- Holds a positioning receiver and a whip antenna on a rover's instrument shelf, both pointing forward and 40° up.
- Datum: centre of the receiver's base. x outward, y rearward, z up.
- Receiver: 41 mm across at its base, 88 mm long, 105 g. M3 threads 12 mm either side in x; an 8 mm socket comes out 10 mm behind the base.
- Whip: 201 mm long, 18 g, M6 stud, parallel to the receiver, 24 mm inboard of it and 15 mm lower down the sloping base plane.
- Shelf: flat, 29 mm below the datum. M3 screws come up through it at x −22 and 10, y −39.
- Room: a folded mast passes at x −32.5; fittings stand at x 23.
- Field jolts of 5 g; dust, spray.
- Made twice a year.

The job is to join a level face to one square to a 40° axis, and a single bend of 50° in 2 mm sheet does that. 5052 is laser-cut with all its holes, then bent once.

The foot points forward, under the receiver, whose middle lies about 34 mm ahead of the base. Its weight then falls on the foot and hardly loads the bend. In a 5 g jolt, 6 N about 59 mm above the foot gives 350 N mm, or 11 MPa in a strip 49.5 mm wide.

The width runs from x −31 to 18.5. That leaves 3.7 mm of metal beside the whip's 6.6 mm hole and passes the mast by 1.5 mm.

The shelf's screws come from below. A spanner fits in the 33 mm between foot and receiver, but loose nuts would have to be held there, so the foot has holes for clinch nuts. A 10 mm hole lets the receiver's socket through, so its plug goes in from behind.

The part in FreeCAD (millimetres):

```python
"""Instrument stand. Origin: the centre of the receiver's base; the code calls the receiver canister. The leg lies square to it."""

import math
import FreeCAD as App
import Part
from FreeCAD import Vector

BEND_R = 2
GEAR_T = 2
SHELF_Z = 205
CANISTER_SOCKET = (8, 10)
CANISTER_AT = (138, -13, 234)
CANISTER_RISE = 40
CANISTER_SCREW = 12
WHIP_ON_STAND = (-24, -15)
STAND_NUTS = [(116, -52), (148, -52)]
CLEAR = {2: 2.4, 2.5: 2.9, 3: 3.4, 4: 4.5, 6: 6.6}  # ISO 273 clearance holes
X = Vector(1, 0, 0)


def polar(r, degrees):
    return r * math.cos(math.radians(degrees)), r * math.sin(math.radians(degrees))


def pos(x, y, z=0):
    return App.Placement(Vector(x, y, z), App.Rotation())


def holes(part, places, d, depth):
    """Holes that go in from each place, against its z."""
    drill = Part.makeCylinder(d / 2, depth, Vector(0, 0, -depth))
    return part.cut([drill.transformed(place.toMatrix()) for place in places])


def bent_strip(start, corner, end, t, r):
    """The section of a sheet along its middle line, with the inside radius r at the bend to the left, seen from +x."""
    a, b = (corner - start).normalize(), (end - corner).normalize()
    out_a, out_b = a.cross(X), b.cross(X)  # towards the outside of the bend
    middle = (out_a + out_b).normalize()
    centre = corner - (out_a + out_b) * ((r + t / 2) / (1 + a.dot(b)))

    outer = [centre + way * (r + t) for way in (out_a, middle, out_b)]
    inner = [centre + way * r for way in (out_b, middle, out_a)]
    foot = [start - out_a * (t / 2), start + out_a * (t / 2)]
    head = [end + out_b * (t / 2), end - out_b * (t / 2)]
    edges = [
        Part.LineSegment(foot[0], foot[1]),
        Part.LineSegment(foot[1], outer[0]),
        Part.Arc(*outer),
        Part.LineSegment(outer[2], head[0]),
        Part.LineSegment(head[0], head[1]),
        Part.LineSegment(head[1], inner[0]),
        Part.Arc(*inner),
        Part.LineSegment(inner[2], foot[0]),
    ]
    return Part.Face(Part.Wire([edge.toShape() for edge in edges]))


CANISTER = App.Placement(Vector(*CANISTER_AT), App.Rotation(X, 90 - CANISTER_RISE))

c, s = polar(1, CANISTER_RISE)
h, here = GEAR_T / 2, pos(*CANISTER_AT).inverse()
sole = SHELF_Z + h - CANISTER_AT[2]
leg = lambda run: Vector(-31, h * c + run * s, -h * s + run * c)
corner = leg((sole + h * s) / c)

stand = bent_strip(corner - Vector(0, 25, 0), corner, leg(19), GEAR_T, BEND_R).extrude(Vector(49.5, 0, 0))
stand = holes(stand, [here * CANISTER * pos(side * CANISTER_SCREW, 0) for side in (1, -1)], CLEAR[3], GEAR_T)
stand = holes(stand, [here * CANISTER * pos(*WHIP_ON_STAND)], CLEAR[6], GEAR_T)
stand = holes(stand, [here * CANISTER], CANISTER_SOCKET[0] + 2, GEAR_T)  # the canister's socket comes through
stand = holes(stand, [here * pos(x, y, SHELF_Z + GEAR_T) for x, y in STAND_NUTS], 4.2, GEAR_T)  # for clinch nuts

result = stand
Part.show(result)
```
